When the air load goes, this spring must swing the lid of a vacuum chamber open through 163°, with 5 N mm or more left at the end and no more than 15 N mm when shut. It surrounds a 6.2 mm arbor inside an 8.4 mm pocket; below the arbor's flange, taken as zero, there are 7.8 mm to a hub that turns with the lid and rises 1 mm. Its upper end is held in the fixed body by a slot 3.4 mm wide that reaches 7.7 mm out from the axis, with its outer wall 3.8 mm to one side of it, and its lower end by a 0.7 mm hole through the 3.1 mm thick hub flange, 3.7 mm off the axis; seen from above, closing turns the hub anticlockwise. It works in vacuum, and 100 a year are needed.

Low torque over a long swing calls for many turns of thin wire. With 0.5 mm wire, 7.1 mm mean diameter and 10.5 turns, the rate is about 15 N mm per turn. Wound 305° when shut it gives 13 N mm, and the 142° left when open give 6 N mm. The wire then sees about 1,050 MPa, which suits hard-drawn 301 stainless.

The coil is left-handed, so closing winds it tighter. Its wound bore is 6.6 mm, which still clears the 6.2 mm arbor. The program draws this wound shape, with the lid shut. The spring must be coiled to its free shape, 305° less: 9.65 turns of 7.72 mm mean diameter, 8.2 mm outside, which enters the 8.4 mm pocket. Coiled as drawn, it would close to a 6.1 mm bore and grip the arbor before the lid is shut.

A pitch of 0.65 mm leaves 0.15 mm between turns, so they do not rub, and the coil can shorten when the hub rises. The whole coil is 7.3 mm high, within the 7.8 available.

The upper end is a straight 6 mm leg for the slot. The lower end bends down at 1 mm radius into a 2.5 mm tang for the hub's hole.

The part in FreeCAD (millimetres):

```python
"""Opening spring, drawn wound 305° as with the lid shut, not free.

z = 0 is the centre of the leg's wire, 0.25 mm below the arbor's flange; the hub is below.
"""

import math

import FreeCAD as App
import Part
from FreeCAD import Vector

WIRE, COIL_R, COIL_PITCH, COIL_TURNS, LEG_L = 0.5, 3.55, 0.65, 10.5, 6
TANG_R = 1
TANG_L = 2.5

O, X, Z = Vector(0, 0, 0), Vector(1, 0, 0), Vector(0, 0, 1)
leg_end = Vector(-LEG_L, -COIL_R, 0)


def spring_path():
    """From the leg in the body, down the coil, to the tang in the hub."""
    turn = App.Rotation(Z, 360 * COIL_TURNS)
    ahead, down = turn.multVec(X * TANG_R), Vector(0, 0, -1)
    coil = Part.makeHelix(COIL_PITCH, COIL_TURNS * COIL_PITCH, COIL_R).mirror(O, Z).rotated(O, Z, -90)
    coil_start = Vector(0, -COIL_R, 0)
    coil_end = turn.multVec(coil_start) + down * (COIL_TURNS * COIL_PITCH)

    s = math.sqrt(0.5)
    bend_mid = coil_end + ahead * s + down * (TANG_R * (1 - s))
    bend_end = coil_end + ahead + down * TANG_R

    leg = Part.makeLine(leg_end, coil_start)
    bend = Part.Arc(coil_end, bend_mid, bend_end).toShape()
    tang = Part.makeLine(bend_end, bend_end + down * TANG_L)
    return Part.Wire([leg] + coil.Edges + [bend, tang])


path = spring_path()
profile = Part.Wire([Part.makeCircle(WIRE / 2, leg_end, X)])
spring = path.makePipeShell([profile], True, False)

result = spring
Part.show(result)
```
